- Core of the rubber-faced roller that holds back stretch film on a pallet wrapper.
- A rubber sleeve, 60 mm inside, 70 mm outside and 519 mm long, covers it.
- A turned journal is bonded into each end, made to suit this part. One of them carries a brake drum, so up to 5.3 N m passes through the part.
- It stands between two plates 552 mm apart. The journals need at least 3 mm of that at the foot and 15 mm at the head.
- Film 500 mm wide pulls on it with up to 200 N, at about 300 rpm.
- Dry indoor air; 400 a year.

Bending is slight: 200 N spread over the length gives 200 x 527/8 = 13 N m. A drawn tube of 60 x 2.5 mm has a section modulus of 6,200 mm³, so it sees about 2 MPa and sags about 0.01 mm. Solid bar would only add weight to a part that is lifted on every cycle.

Drawn S235 tube already has the 60 mm outside that the sleeve needs. The part is simply sawn to length and zinc plated, with no turning.

The 55 mm bore gives the bonded journals a wide joint. With 20 mm of depth, 5.3 N m puts less than 0.1 MPa on the adhesive.

At 527 mm it is 8 mm longer than the sleeve, so the rubber can end 4 mm short of each end. The rubber is still 19 mm longer than the film is wide.

CAD program (CadQuery, mm):

```python
"""Brake roller."""

import cadquery as cq

ROLLER_TUBE = (60, 2.5)
ROLLER_FOOT = 48
ROLLER_TOP = 575


def ring(bore, d, length):
    return cq.Workplane("XY").circle(d / 2).circle(bore / 2).extrude(length)


def make_roller_tube(d, wall):
    return ring(d - 2 * wall, d, ROLLER_TOP - ROLLER_FOOT)


result = make_roller_tube(*ROLLER_TUBE)
```
